For the back of a prosthetic hand: a cover that a clinic takes off whenever it repairs a finger.

- Datum: wrist axis at the forearm's rim; x to the little finger, y to the back, z to the fingers.
- Outer skin: 55 mm across at the wrist, 83 mm at z 47; its back lies at y 21.5 to 28.
- M2 side threads (x, y, z): (38.2, 3.8, 56.5), (36.3, 3.8, 33.5), (−40, 4.5, 63.5), (−39.4, 7.5, 34). The palm-side covers use other threads between and beside these.
- Back plate underneath: outer face at y 17.5, with thin leads lying on it.
- Push button: 12 mm across, at x −1, z 58; its top at y 22.8 must be reachable.
- Finger knuckles: turning parts of 13.8 mm radius about y 4.5, z 90.5 to 93.
- Metal frame shows beyond x 33, above z 58, up to y 13.5.
- 100 a year.

Repairs start here, so the cover must come straight off backward with few screws. Four are enough, two on each side, and none shows on the back of the hand.

The threads alternate with those of the palm-side covers, almost in one line. A straight seam would pass through the screws. The edge therefore weaves: it reaches round its own screws as rounded tabs and draws back from the others, with a gap of 0.3 mm. Each screw thus holds one cover only, and this one comes off alone.

PA12 is sintered, tumbled and painted, since 100 curved covers a year do not call for a mould. The wall is 1.7 mm, which leaves room for the leads over the back plate. At the side flats it is thicker, so that the screw heads sink almost flush.

At the finger end the sides are cut to a 14.2 mm radius round the two outer knuckle axes, 0.4 mm clear of the turning parts; the back wall passes behind all four knuckles and needs no cut. A 12.6 mm hole lets the button through, and the shoulder is cut away where the frame shows.

The part in build123d (millimetres):

```python
"""Back cover."""

import math
from functools import cache
from build123d import *

FIT = 0.2  # a free fit
FAR = 150
KNUCKLE_Y, FINGER_PITCH, FAN = 4.5, 20, 2
FINGERS = {"index": (92.5, "short", 46), "middle": (93, "long", 0), "ring": (92, "medium", 0), "little": (90.5, "short", 0)}  # height, tip, flexion
KNUCKLE_W = 11.4
CHEEK_R = 13.8
FOOT_FRONT = -10.9
FOOT_BACK = 10.5
FOOT_Z = -15
MIDDLE_JOINT = (3.5, 45.5)
LINK_EYE = (-6.5, 6.5)  # from the middle joint
ANCHOR = (7.4, 7.2)
CRANK_R = 9
CRANK_OPEN = 55
DRIVE_LINK = dict(length=16, t=3, eye=2.8, toe=2.4, waist=2.8, yoke=11.2, bridge=(3.8, 0.8, 2), gap=(2.6, 2.6))
SCREW_Y = -6.8
MODULE = 0.4
PINION_TEETH = 17
WHEEL_TEETH = 37
MOTOR_Y = SCREW_Y + MODULE * (PINION_TEETH + WHEEL_TEETH) / 2
PLATE_Z = -53.5
PLATE_FLOOR = 2.2
COLLAR = (7, 1)
PALM = [  # z, thumb side, little-finger side, front, back, widest line, fullness of the two front corners and of the back
    (0.6, -27.5, 27.5, -27.5, 27.5, 0, 2, 2, 2),
    (5, -30.5, 30.5, -28, 28, 1.5, 2.1, 2.1, 2.1),
    (11, -34, 33.5, -27.5, 27, 3.5, 2.3, 2.3, 2.3),
    (21, -38.5, 36.5, -25.5, 25.5, 5.5, 2.7, 2.7, 2.3),
    (34, -42, 39, -22.5, 24, 6.5, 3.2, 3.1, 2.3),
    (47, -43, 40, -19.5, 23, 6.5, 4, 3.3, 2.4),
    (59, -43, 41, -16, 22.5, 6.5, 4.6, 3.6, 2.6),
    (70, -42, 41, -12, 22, 6.5, 4.5, 4, 3.2),
    (81, -41.5, 41, -10.5, 21.5, 6.5, 4.5, 4.5, 4),
]
WALL, SIDE_WALL, SEAM_GAP = 1.7, 2.6, 0.3
SEAMS = {  # by side: the screws (y, z), whose tab comes first, how far a tab reaches past its screw, its radius, and the seam's last bend (y, z)
    1: dict(screws=[(3.8, 56.5 - 11.5 * k) for k in range(4)], first=-1, reach=4, r=5.2, foot=(3.8, 11)),
    -1: dict(screws=[(3, 72), (4.5, 63.5), (6, 55), (7.5, 34)], first=1, reach=3.3, r=3.3, foot=(9.5, 11)),
}
COVER_SEAT = 1.2
SHOULDER = [(-4.5, 90, 0), (5.5, 78.5, 10), (-16, 43, -31.4), (12, 58, 0), (15, 58, 0), (15, 90, 0)]  # where the chassis shows: arcs, (y, z, radius)
SHOULDER_X = 33
BUTTON_AT = (-1, 58)
BUTTON_D = 12
BASE_D = 50


def turn(point, angle):
    """A point of a plane, turned about the origin."""
    c, s = math.cos(math.radians(angle)), math.sin(math.radians(angle))
    return (point[0] * c - point[1] * s, point[0] * s + point[1] * c)


def plus(a, b):
    return tuple(p + q for p, q in zip(a, b))


def heading(a, b):
    return math.degrees(math.atan2(b[1] - a[1], b[0] - a[0]))


def belt(*arcs):
    """The face inside a taut belt that runs anticlockwise round circles (x, y, radius); a negative radius is a hollow."""
    runs, edges = [], []
    for a, b in zip(arcs, arcs[1:] + arcs[:1]):
        way = heading(a, b) + math.degrees(math.asin(max(-1, min(1, (a[2] - b[2]) / math.dist(a[:2], b[:2])))))
        runs.append((plus(a, turn((0, -a[2]), way)), plus(b, turn((0, -b[2]), way)), turn((1, 0), way)))
    for (start, end, way), following in zip(runs, runs[1:] + runs[:1]):
        if math.dist(start, end) > 1e-6:
            edges.append(Edge.make_line(start, end))
        if math.dist(end, following[0]) > 1e-6:
            edges.append(Edge.make_tangent_arc(end, way, following[0]))
    return Face(Wire(edges))


def polygon(points, radius=0):
    face = Face(Wire.make_polygon(points))
    face = face if face.normal_at().Z > 0 else Face(Wire.make_polygon(points[::-1]))
    return face.fillet_2d(radius, face.vertices()) if radius else face


def oblong(x0, x1, y0, y1, radius=0):
    return polygon([(x0, y0), (x1, y0), (x1, y1), (x0, y1)], radius)


def disc(r, at=(0, 0)):
    return Face(Wire.make_circle(r, Plane(origin=at)))


def across(face, x0, x1=None, mode=Mode.ADD):
    """Extrudes a (y, z) outline from x0 to x1, or x0 wide about the middle."""
    x0, x1 = (-x0 / 2, x0 / 2) if x1 is None else (x0, x1)
    return extrude(Plane.YZ.offset(x0) * face, x1 - x0, dir=(1, 0, 0), mode=mode)


def upright(face, z0, z1, mode=Mode.ADD, frame=Location()):
    """Extrudes an (x, y) outline from z0 to z1 of a frame."""
    return extrude(frame * Pos(0, 0, z0) * face, z1 - z0, dir=Plane(frame).z_dir, mode=mode)


def turned(points, frame=Location(), mode=Mode.ADD):
    """Revolves an (r, z) outline about a frame's z."""
    return revolve(frame * (Plane.XZ * polygon(points)), Axis(frame.position, Plane(frame).z_dir), mode=mode)


def seat(at, out=(0, 0, 1)):
    """A frame on a face, with z pointing out of it."""
    return Plane(origin=at, z_dir=out).location


def hoop(points):
    return Wire([Edge.make_spline([Vector(p) for p in points], periodic=True, parameters=list(range(len(points) + 1)))])


def even(rows, count=24):
    """Rows (height, diameter, ...) at even steps along a smooth curve through the given ones, so that a loft doesn't bulge."""
    steps = [math.hypot(b[0] - a[0], (b[1] - a[1]) / 2) for a, b in zip(rows, rows[1:])]
    rates = [[(q - p) / h for p, q in zip(a, b)] for a, b, h in zip(rows, rows[1:], steps)]
    slopes = [rates[0], *([2 * p * q / (p + q) if p * q > 0 else 0 for p, q in zip(a, b)] for a, b in zip(rates, rates[1:])), rates[-1]]
    for i in range(count):
        s, k = i * sum(steps) / (count - 1), 0
        while k < len(steps) - 1 and s > steps[k]:
            s, k = s - steps[k], k + 1
        t, h = s / steps[k], steps[k]
        yield [a + t * t * (3 - 2 * t) * (b - a) + t * (1 - t) * h * ((1 - t) * p - t * q) for a, b, p, q in zip(rows[k], rows[k + 1], slopes[k], slopes[k + 1])]


def link_eye(bend):
    return plus(MIDDLE_JOINT, turn(LINK_EYE, bend))


def middle_bend(flexion):
    """The angle that the crossed four-bar gives the middle joint."""
    anchor, link, arm = turn(ANCHOR, -flexion), math.dist(ANCHOR, link_eye(0)), math.hypot(*LINK_EYE)
    span = math.dist(MIDDLE_JOINT, anchor)
    return (heading(MIDDLE_JOINT, anchor) % 360) - math.degrees(math.acos((span**2 + arm**2 - link**2) / (2 * span * arm))) - heading((0, 0), LINK_EYE)


def crank_pin(flexion):
    return turn((0, CRANK_R), CRANK_OPEN + flexion)


def plunger_pin(flexion):
    y, z = crank_pin(flexion)
    return (SCREW_Y, z - math.sqrt(DRIVE_LINK["length"] ** 2 - (y - SCREW_Y) ** 2))


class Finger:
    """The frames of one finger's links, in the palm."""

    def __init__(self, k, name):
        self.n, self.name, (height, self.tip, self.flexion) = k + 1, name, FINGERS[name]
        self.bend = middle_bend(self.flexion)
        self.knuckle = Pos((k - 1.5) * FINGER_PITCH, KNUCKLE_Y, height) * Rot(0, (k - 1) * FAN, 0)
        self.proximal = self.knuckle * Rot(self.flexion, 0, 0)
        self.joint = self.proximal * Pos(0, *MIDDLE_JOINT)
        self.distal = self.joint * Rot(self.bend, 0, 0)
        self.coupler = self.knuckle * Pos(0, *ANCHOR) * Rot(heading(ANCHOR, turn(link_eye(self.bend), self.flexion)) - heading(ANCHOR, link_eye(0)), 0, 0) * Pos(0, *turn(ANCHOR, 180))
        self.plunger = self.knuckle * Pos(0, *plunger_pin(self.flexion))
        self.link = self.plunger * Rot(heading(plunger_pin(self.flexion), crank_pin(self.flexion)), 0, 0) * Plane.YZ.location
        self.plate = self.knuckle * Pos(0, 0, PLATE_Z)
        self.screw = self.plate * Pos(0, SCREW_Y, 0) * Rot(0, 0, 90)
        self.motor = self.plate * Pos(0, MOTOR_Y, PLATE_FLOOR)
        self.wheel = self.screw * Pos(0, 0, -COLLAR[1])
        self.pinion = self.plate * Pos(0, MOTOR_Y, -COLLAR[1]) * Rot(0, 0, 90)
        self.flat = Pos(self.knuckle.position.X, height) * Rot(0, 0, (1 - k) * FAN)  # the knuckle's frame, seen from the front

    def seen(self, x, z):
        return tuple((self.flat * Pos(x, z)).position)[:2]


def side_x(side, z):
    """Where the covers bear on the chassis."""
    low, high = next((a, b) for a, b in zip(PALM, PALM[1:]) if z <= b[0])
    k = 2 if side > 0 else 1
    return low[k] + (high[k] - low[k]) * (z - low[0]) / (high[0] - low[0]) - side * SIDE_WALL


DIGITS = [Finger(k, name) for k, name in enumerate(FINGERS)]
X = Vector(1, 0, 0)
ALONG_X = Rot(0, 90, 0)
FRONT = Plane.XZ.location
COVER_SEATS = [seat((side_x(side, z), y, z), X * side) for side, seam in SEAMS.items() for y, z in seam["screws"]]


@cache
def palm_skin(inset=0):
    """The palm's outer body, or the room that lies so far inside it."""
    hoops, rows = [], list(even(PALM, 20))
    for k, (z, left, right, front, back, widest, thenar, ulnar, dorsal) in enumerate(rows):
        points, half = [], (right - left) / 2
        for c, s in (turn((1, 0), 105 + 15 * i) for i in range(24)):
            n, deep = (dorsal, back - widest) if s > 0 else (ulnar if c > 0 else thenar, widest - front)
            r = (abs(c) ** n + abs(s) ** n) ** (-1 / n)
            out = Vector(math.copysign(abs(c) ** (n - 1), c) / half, math.copysign(abs(s) ** (n - 1), s) / deep).normalized()
            past = inset / 4 * ((k == len(rows) - 1) - (k == 0))
            points.append(Vector(left + half + half * r * c, widest + deep * r * s, z + past) - out * inset)
        hoops.append(hoop(points))
    return Solid.make_loft(hoops)


def between_sides():
    """Seen from the front: what lies between the two flats that the covers are screwed to."""
    edge = lambda side: [(side * BASE_D, 0), (side * BASE_D, PALM[2][0]), *((side_x(side, row[0]), row[0]) for row in PALM[2:]), (side_x(side, PALM[-1][0]), FAR)]
    return polygon(edge(1) + edge(-1)[::-1])


def knuckle_cuts():
    """Cuts the room that the knuckles' feet and the turning cheeks need."""
    for f in DIGITS:
        upright(disc(CHEEK_R + 0.4), -FINGER_PITCH / 2 - 2, FINGER_PITCH / 2 + 2, Mode.SUBTRACT, f.knuckle * ALONG_X * Rot(0, 0, 180))
        upright(oblong(-KNUCKLE_W / 2 - FIT, KNUCKLE_W / 2 + FIT, FOOT_FRONT - FIT, FOOT_BACK + FIT), FOOT_Z, 0, Mode.SUBTRACT, f.knuckle)


def seam_cut(keep):
    """Cuts along the seams that weave between the side screws; keep is -1 for the palm's side, 1 for the back."""
    for side, s in SEAMS.items():
        ways = [s["first"] * (-1) ** k for k in range(len(s["screws"]) + 1)]
        crests = [*((y + way * s["reach"], z) for (y, z), way in zip(s["screws"], ways)), s["foot"]]
        arcs = [(y - way * s["r"], z, -keep * way * s["r"] - SEAM_GAP / 2) for (y, z), way in zip(crests, ways)]
        top, foot = (crests[k][0] + keep * SEAM_GAP / 2 for k in (0, -1))
        arcs = [(keep * FAR, FAR, 0), (top, FAR, 0), *arcs, (foot, -1, 0), (keep * FAR, -1, 0)]
        across(oblong(-FAR, FAR, -1, FAR) - belt(*arcs[::keep]), 0, side * FAR, Mode.SUBTRACT)


@cache
def palm_room():
    with BuildPart() as room:
        add(palm_skin(WALL))
        upright(between_sides(), -FAR, FAR, Mode.INTERSECT, FRONT)
    return room.part


def cover_openings():
    across(belt(*SHOULDER), SHOULDER_X, FAR, Mode.SUBTRACT)
    with BuildPart(mode=Mode.PRIVATE) as hole:
        turned([(0, -1), (1.15, -1), (1.15, COVER_SEAT), (2.2, COVER_SEAT), (2.2, 5), (0, 5)])
    add([place * hole.part for place in COVER_SEATS], mode=Mode.SUBTRACT)


with BuildPart() as cover:
    add(palm_skin())
    seam_cut(1)
    add(palm_room(), mode=Mode.SUBTRACT)
    cover_openings()
    knuckle_cuts()
    upright(disc(BUTTON_D / 2 + SEAM_GAP, BUTTON_AT), -FAR, 0, Mode.SUBTRACT, FRONT)

result = cover.part
```
